The moving table of a linear actuator takes 2,630 N down or 1,520 N sideways on its top, 45 mm above the screw's axis, through four 10-24 screws on 70 × 54 mm and two 6.35 mm dowels 54 mm apart. Below, it reaches through a 29 mm slot between lips 35.3 mm high and 39 mm wide overall, and holds two hardened raceways, 4.5 × 7 × 70.6 mm, with outer faces at ±12.9 and undersides at 18.5; a nut bracket clamps them from below with M4 screws at 0 and ±12 mm along and dowels at ±20.5. Balls of 4.76 mm return at (±5.7, 27.6) to plastic turns on end faces 71 mm apart, and a 38 mm steel band passes through at 41.3, lifted by screwed-in ramps 17.5 mm wide, under a 1.5 mm cover lined with 0.5 mm of plastic, with end caps 114 mm apart closing the ends. Yearly need: 1,000.

Table, web and keel form one section, so the carriage is a length of 6061-T6 extrusion, 114 mm long and 65 mm wide. Both raceway seats are cut in one set-up, which keeps them parallel.

The band must pass between the load and the keel. Two wings therefore carry the load, joined by a web 4.2 mm thick under the band. Half the top load, 14.1 mm out from the keel, bends it to 1,315 × 14.1 × 6 / (71 × 4.2²) = 89 MPa.

Beyond the 71 mm keel the middle is cut away, for the ball turns and the sloping band. The keel's underside stays 0.2 mm above the raceways', so the bracket clamps the raceways and not the keel.

The return passages are 5.3 mm across. They leave only 0.8 to 0.9 mm of metal to the raceway seats and screw holes, the price of a keel that fits the slot. Grooves in the wings hold the cover.

The model, in CadQuery:

```python
"""Carriage."""

import math
import cadquery as cq

SIDES = (1, -1)
EDGE_BREAK = 0.3
LEAD_IN = 0.5
M3 = (3, 0.5, 2.5)
UNC_10 = (4.83, 1.058, 3.8)  # 10-24
M4_CLOSE = 4.3
M4_BORE = 8  # counterbore for a cap screw
PILOT_PITCHES = 4  # a blind hole is drilled so far past its thread
DOWEL_D = 3
DOWEL_DEPTH = 6.5
DOWEL_TIGHT = 2.98
TRACK_Y, TRACK_Z = 13.7, 22  # centre of the loaded row
RACE_GAP = 0.8
RACE_T, RACE_H = 4.5, 7
TURN_R, TURN_LEAN = 4.9, 35  # a circuit's end turn, and the lean of its plane
BALL_PITCH, ROW_BALLS = TURN_R, 16
TURN_Y = TRACK_Y - TURN_R * math.cos(math.radians(TURN_LEAN))
TURN_Z = TRACK_Z + TURN_R * math.sin(math.radians(TURN_LEAN))
RETURN_Y, RETURN_Z = 2 * TURN_Y - TRACK_Y, 2 * TURN_Z - TRACK_Z
PASSAGE_D = 5.3  # for the returning balls
ROW_L = (ROW_BALLS - 1) * BALL_PITCH
PLATE_T = 1.25
PEGS = [(s * 5.3, TRACK_Z) for s in SIDES]  # pegs on the plastic turns fit here and line these up with the tracks
PEG_HOLE = 2.5
PEG_DEPTH = 3
RETURN_SCREW_Z = 23
RETURN_THREAD = 9
CARRIAGE_L, CARRIAGE_W = 114, 65
WING_Y, WING_BOTTOM, CARRIAGE_TOP, WING_R = 20.3, 34, 45, 0.8
WEB_BOTTOM, WEB_TOP = 35.8, 40  # joins keel and wings under the band
LEDGE_Y = 19.6  # beside the lifted band, wings and caps reach in to here, just short of the lips' edges, and keep grit out
KEEL_L = ROW_L - 2 * PLATE_T
KEEL_Y, BRACKET_TOP = TRACK_Y - RACE_GAP, TRACK_Z - RACE_H / 2
KEEL_BOTTOM = BRACKET_TOP + 0.2  # clear of the bracket, whose screws must clamp the raceways
MOUNT_X, MOUNT_Y, MOUNT_DOWEL_D = 35, 27, 6.35
MOUNT_DOWEL_DEPTH, MOUNT_DOWEL_PILOT = 6.5, (6.15, 7.1)  # blind, so that a 1/2 in pin stands half proud
PANEL_Z, PANEL_T, PANEL_GROOVE, PANEL_PLAY = 42, 1.5, 1.4, 0.3  # the band holds it up against its grooves
KEEL_SCREW_XS, KEEL_SCREW_SINK, KEEL_DOWEL_X = (-12, 0, 12), 8.8, 20.5
RAMP_XS = (21, 43)
RAMP_W = 18
RAMP_FLOOR = 37
RAMP_R = 3.5
RAMP_SCREW_X = 27
RAMP_THREAD = 8
CAP_SCREW_Y = 26.3
CAP_SCREW_Z = 40.6
CAP_THREAD = 8


def across(x, way=1):
    """The workplane across the axis at x, facing +x or -x."""
    return cq.Workplane(cq.Plane(origin=(x, 0, 0), xDir=(0, way, 0), normal=(way, 0, 0)))


def level(z, way=1):
    """The workplane at height z, facing up or down."""
    return cq.Workplane(cq.Plane(origin=(0, 0, z), xDir=(1, 0, 0), normal=(0, 0, way)))


def pilot_depth(thread, depth):
    return depth + PILOT_PITCHES * thread[1]


def tapped_holes(part, face, points, thread, depth):
    part = part.copyWorkplane(face).pushPoints(points).hole(thread[0], depth)
    return part.copyWorkplane(face).pushPoints(points).hole(thread[2], pilot_depth(thread, depth))


def edges_at(part, *points):
    """The lengthwise edges at points (y, z), on both sides."""
    return part.edges("|X").filter(
        lambda e: any(math.dist((abs(e.Center().y), e.Center().z), p) < 0.01 for p in points)
    )


def carriage_extrusion():
    """The extrusion: two mounting wings, the web between them, and the keel."""
    side = CARRIAGE_W / 2
    half = [
        (KEEL_Y, KEEL_BOTTOM),
        (KEEL_Y, WEB_BOTTOM),
        (WING_Y, WEB_BOTTOM),
        (WING_Y, WING_BOTTOM),
        (side, WING_BOTTOM),
        (side, CARRIAGE_TOP - WING_R),
        (side - WING_R, CARRIAGE_TOP),
        (WING_Y, CARRIAGE_TOP),
        (WING_Y, PANEL_Z + PANEL_T),
        (WING_Y + PANEL_GROOVE, PANEL_Z + PANEL_T),
        (WING_Y + PANEL_GROOVE, PANEL_Z - PANEL_PLAY),
        (WING_Y, PANEL_Z - PANEL_PLAY),
        (WING_Y, WEB_TOP),
    ]
    outline = half + [(-y, z) for y, z in reversed(half)]
    bar = cq.Workplane("YZ").polyline(outline).close().extrude(CARRIAGE_L / 2, both=True)
    return edges_at(bar, (side, WING_BOTTOM), (KEEL_Y, WEB_BOTTOM)).fillet(WING_R)


carriage = carriage_extrusion()
for end in SIDES:
    keel_end = across(end * KEEL_L / 2, end)
    # room for the returns and the rising band
    carriage = carriage.cut(keel_end.rect(2 * LEDGE_Y, 2 * CARRIAGE_TOP).extrude(CARRIAGE_L))
    carriage = tapped_holes(carriage, keel_end, [(0, RETURN_SCREW_Z)], M3, RETURN_THREAD)
    carriage = carriage.copyWorkplane(keel_end).pushPoints(PEGS).hole(PEG_HOLE, PEG_DEPTH)
    carriage = tapped_holes(
        carriage, across(end * CARRIAGE_L / 2, end), [(s * CAP_SCREW_Y, CAP_SCREW_Z) for s in SIDES], M3, CAP_THREAD
    )

# raceway seats and return passages
seats = (
    cq.Workplane("YZ")
    .pushPoints([(s * KEEL_Y, TRACK_Z) for s in SIDES])
    .rect(2 * RACE_T, RACE_H)
    .extrude(KEEL_L / 2, both=True)
)
passages = (
    cq.Workplane("YZ")
    .pushPoints([(s * RETURN_Y, RETURN_Z) for s in SIDES])
    .circle(PASSAGE_D / 2)
    .extrude(KEEL_L / 2, both=True)
)
carriage = carriage.cut(seats).cut(passages)

ramps = (
    level(RAMP_FLOOR)
    .pushPoints([(s * (RAMP_XS[0] + RAMP_XS[1]) / 2, 0) for s in SIDES])
    .rect(RAMP_XS[1] - RAMP_XS[0], RAMP_W)
    .extrude(WEB_TOP - RAMP_FLOOR)
    .edges("|Z")
    .fillet(RAMP_R)
)
carriage = carriage.cut(ramps)
carriage = tapped_holes(carriage, level(RAMP_FLOOR), [(s * RAMP_SCREW_X, 0) for s in SIDES], M3, RAMP_THREAD)

carriage = (
    carriage.copyWorkplane(level(WEB_TOP))
    .pushPoints([(x, 0) for x in KEEL_SCREW_XS])
    .cboreHole(M4_CLOSE, M4_BORE, KEEL_SCREW_SINK)
    .copyWorkplane(level(KEEL_BOTTOM, -1))
    .pushPoints([(s * KEEL_DOWEL_X, 0) for s in SIDES])
    .cskHole(DOWEL_TIGHT, DOWEL_D + 2 * EDGE_BREAK, 90, DOWEL_DEPTH)
)

top = level(CARRIAGE_TOP)
mount_dowels = [(0, s * MOUNT_Y) for s in SIDES]
carriage = (
    carriage.copyWorkplane(top)  # the load's screws, 10-24
    .rarray(2 * MOUNT_X, 2 * MOUNT_Y, 2, 2)
    .cskHole(UNC_10[0], UNC_10[0] + 2 * EDGE_BREAK, 90)
    .copyWorkplane(top)  # and its dowels
    .pushPoints(mount_dowels)
    .cskHole(MOUNT_DOWEL_D, MOUNT_DOWEL_D + 2 * LEAD_IN, 90, MOUNT_DOWEL_DEPTH)
    .copyWorkplane(top)
    .pushPoints(mount_dowels)
    .hole(*MOUNT_DOWEL_PILOT)
)

result = carriage
```
